A lifting cylinder stands on the chassis of a patient transfer robot, and its lower eye needs a bracket made of two like plates. That is 40 plates a year.

Datum: the axis of the eye's 20 mm pin. The eye is 24 mm wide and wants 0.5 mm of play on each side. The tops of two cross beams, each 40 mm wide, lie 90 mm below the pin. One is centred 46 mm ahead of it and the other 74 mm behind.

The cylinder pushes down and rearward, between 10° and 26° from upright. The patient asks 3.1 kN of it, but it can deliver 5 kN. The beams are part of a welded steel frame, which is coated afterwards. The pin has to pass both plates without binding.

Each plate takes half of 5 kN. In 6 mm S235 the pin hole then bears 2,500 / (20 × 6) = 21 MPa, so thickness is no problem.

The thrust leans rearward at a height of 90 mm, so I give the plate a long foot. It runs 150 mm, from 61 mm ahead of the pin to 89 mm behind, and is welded to both beams. Even at 26° the line of thrust meets the beams' tops only 44 mm behind the pin, between the two, so both are pressed down. From there the sides taper to a rounded head that leaves at least 11 mm of metal round the hole.

The outline is laser-cut. The 20 mm hole is finished by reaming through both plates after welding, because weld shrinkage would put two finished holes out of line. Both holes are then plugged while the frame is coated: even 0.06 mm of paint all round would narrow them by 0.12 mm and bind the pin.

The model, in CadQuery:

```python
"""Lift lug."""

import cadquery as cq


def about(origin, points):
    return [(p[0] - origin[0], p[1] - origin[1]) for p in points]


TUBE = 40
RAIL_Z = 200
RAIL_TOP = RAIL_Z + TUBE / 2
LUG_T = 6
LIFT_LUG = [(525, RAIL_TOP), (675, RAIL_TOP), (675, 236), (598, 331), (570, 331), (525, 236)]
PIN_D = 20
TAIL1 = (586, 310)

result = (
    cq.Workplane("XY")
    .polyline(about(TAIL1, LIFT_LUG))
    .close()
    .extrude(LUG_T)
    .edges("|Z and (not <Y) and (not >Y)")
    .fillet(6)
    .edges("|Z and >Y")
    .fillet(20)
    .faces(">Z")
    .workplane(origin=(0, 0, 0))
    .hole(PIN_D)
)
```
